- Output gear of a small right-angle joint, in the light outer part of an arm.
- Datum: where hinge and pinion axes cross at 90°; Z along the hinge, X towards the pinion.
- Mating pinion: 12 teeth, 5.2 mm pitch diameter, 32.5° pressure angle. Ratio 2:1.
- The pinion rolls round this gear from −115° to +57° from X, about Z.
- Shaft: 2 mm, with a flat 0.7 mm from its centre, on the X side.
- The joint's ring has a flat face at x = −4, which may take torque. Behind this gear it reaches from z = 2.3 up, and only to y = 2.9. A lug stands at z = 4.1. The gear is bonded to the ring.
- Torque: up to 0.06 N·m in use, 0.098 N·m peak.
- Its weight loads every joint behind it.
- Greased, dry room; 70 a year.

The ratio gives 24 teeth on a 10.4 mm pitch circle. At peak, 0.098 N·m at the 4.57 mm mean radius is 21 N on a 1.4 mm face, about 115 MPa at the root (mean module 0.38 mm, form factor 0.35). 7075-T6 carries that at a third of steel's weight.

The blank is turned and the gaps are milled by indexing. Only 19 gaps are cut, out to 135° each way, which covers the swing to 115°. The rest of the rim is cut away to make room for the ring.

That cut leaves two flats at x = −3.97, one on each side of the shaft. Adhesive fills the 0.03 mm between them and the ring. They carry the torque about 3 mm from the hinge, near 33 N at peak, which relieves the small flat in the bore. On the +y side only the strip from y = 2.3 to 2.9 meets the ring. Its lever is 2.6 mm and its peak 38 N, about 60 MPa on 0.6 mm². 7075-T6 bears that, and so does the adhesive, as its film is twenty times as wide as it is thick and can't squeeze out. The hub widens into a lobe towards the ring, and a boss ends at z = 4.08, just short of the lug.

CAD program (CadQuery, mm):

```python
"""Bevel wheel."""

import math
import cadquery as cq

ARM_D = 20
RING_FACE = 4
SHAFT_D = 2
SHAFT_FLAT = 0.7
BORE_LEAD = 0.25
WHEEL_PITCH_D, PINION_TEETH, WHEEL_TEETH, FACE_WIDTH, BACKLASH = 10.4, 12, 24, 1.4, 0.015
MODULE, PRESSURE_ANGLE = WHEEL_PITCH_D / WHEEL_TEETH, 32.5  # pointed teeth, to suit a 60 degree cutter
ADDENDUM, DEDENDUM = 0.85 * MODULE, 1.1 * MODULE
PINION_CONE = math.degrees(math.atan(PINION_TEETH / WHEEL_TEETH))
CONE_LENGTH = MODULE * math.hypot(PINION_TEETH, WHEEL_TEETH) / 2
WHEEL_RIM, WHEEL_BACK, WHEEL_BOSS, WHEEL_GAPS = 3.55, 4.08, 3.6, 9
WHEEL_FLAT, WHEEL_MOUTH = RING_FACE - 0.03, 2.3  # both ends of the toothed sector are bonded to the ring's face, and carry the joint's torque
HUB_D, HUB_END, LOBE, LOBE_FACE, LOBE_CORNER = 3.8, -0.3, 2.7, 1.3, (-2.1, 2.4)
HUB_WAY = 1  # the cutter's way round the hub shortens the last teeth


def sin(a):
    return math.sin(math.radians(a))


def cos(a):
    return math.cos(math.radians(a))


def turned(*points):
    """A body of revolution about Z through (radius, z) points."""
    return cq.Workplane("XZ").polyline(points).close().revolve(360, (0, 0, 0), (0, 1, 0))


def flatted(d, flat):
    half = math.sqrt((d / 2) ** 2 - flat**2)
    return cq.Workplane("XY").moveTo(flat, -half).lineTo(flat, half).threePointArc((-d / 2, 0), (flat, -half)).close()


def lead_in(z):
    """The chamfer of a hinge bore whose mouth is at that height, facing down."""
    return turned((0, z), (SHAFT_D / 2 + BORE_LEAD, z), (0, z + SHAFT_D / 2 + BORE_LEAD))


def on_cone(cone, length, height):
    """(radius, z) at that length along a pitch cone and that height above it, the height given at the heel."""
    height *= length / CONE_LENGTH
    return length * sin(cone) + height * cos(cone), length * cos(cone) - height * sin(cone)


def involute(angle):
    return math.tan(angle) - angle


def gap_flank(cone, height):
    """Half the width of a tooth gap and its height, on the involute of the heel's equivalent spur gear."""
    pitch_r = CONE_LENGTH * math.tan(math.radians(cone))
    angle = ((math.pi * MODULE + BACKLASH) / 4 / pitch_r - involute(math.radians(PRESSURE_ANGLE))
             + involute(math.acos(pitch_r * cos(PRESSURE_ANGLE) / (pitch_r + height))))
    return (pitch_r + height) * math.sin(angle), (pitch_r + height) * math.cos(angle) - pitch_r


def gap_outline(cone):
    """Root corner, knee, middle and top of a flank; below the knee it is the straight side of a 60 degree cutter."""
    knee, middle, top = (gap_flank(cone, h * MODULE) for h in (-0.25, 0.4, 1.2))
    return (knee[0] - (knee[1] + DEDENDUM) * math.tan(math.radians(30)), -DEDENDUM), knee, middle, top


def tooth_gap(cone):
    way = cq.Vector(sin(cone), 0, cos(cone))
    other = lambda p: (-p[0], p[1])
    sections = []
    for k in (0.6, 1.1):
        root, knee, middle, top = [(k * w, k * h) for w, h in gap_outline(cone)]
        section = (
            cq.Workplane(cq.Plane(way * (k * CONE_LENGTH), (0, -1, 0), way))
            .moveTo(*other(knee))
            .lineTo(*other(root))
            .lineTo(*root)
            .lineTo(*knee)
            .threePointArc(middle, top)
            .lineTo(0, top[1] + 0.3)
            .lineTo(*other(top))
            .threePointArc(other(middle), other(knee))
            .close()
        )
        sections.append(section.val())
    return cq.Workplane(obj=cq.Solid.makeLoft(sections, True))


def cone_corners(cone):
    """Toe root, toe tip, heel tip and heel root of a bevel blank."""
    toe = CONE_LENGTH - FACE_WIDTH
    return on_cone(cone, toe, -DEDENDUM - 0.05), on_cone(cone, toe, ADDENDUM), on_cone(cone, CONE_LENGTH, ADDENDUM), on_cone(cone, CONE_LENGTH, -DEDENDUM - 0.05)


def wheel_hub(z):
    """Round toward the teeth, and widening to a blunt lobe toward the ring."""
    r, a = HUB_D / 2, 62
    return (
        cq.Workplane("XY", origin=(0, 0, z))
        .moveTo(r, 0)
        .threePointArc((r * cos(a / 2), r * sin(a / 2)), (r * cos(a), r * sin(a)))
        .tangentArcPoint(LOBE_CORNER, relative=False)
        .lineTo(-LOBE, LOBE_FACE)
        .lineTo(-LOBE, 0)
        .mirrorX()
    )


def wheel_blank():
    floor, toe, tip, _ = cone_corners(90 - PINION_CONE)
    return [(0, floor[1]), floor, toe, tip, (tip[0], WHEEL_RIM), (WHEEL_BOSS / 2, WHEEL_RIM), (WHEEL_BOSS / 2, WHEEL_BACK), (0, WHEEL_BACK)]


def wheel_cutaway():
    """Toward the ring the rim is cut back to the hub."""
    half = [(-LOBE, LOBE_FACE), (-WHEEL_FLAT, WHEEL_MOUTH), (-WHEEL_FLAT, ARM_D / 2), (-ARM_D / 2, ARM_D / 2)]
    return cq.Workplane("XY").polyline(half + [(x, -y) for x, y in half[::-1]]).close()


wheel = turned(*wheel_blank())
gap = tooth_gap(90 - PINION_CONE)
for k in range(-WHEEL_GAPS, WHEEL_GAPS + 1):
    wheel = wheel.cut(gap.rotate((0, 0, 0), (0, 0, 1), k * 360 / WHEEL_TEETH))

result = (
    wheel
    .cut(wheel_cutaway().extrude(WHEEL_BACK))
    .cut(wheel_hub(0).offset2D(HUB_WAY).extrude(wheel_blank()[0][1]))
    .union(wheel_hub(HUB_END).extrude(WHEEL_RIM - HUB_END))
    .cut(flatted(SHAFT_D, SHAFT_FLAT).extrude(ARM_D, both=True))
    .cut(lead_in(HUB_END))
)
```
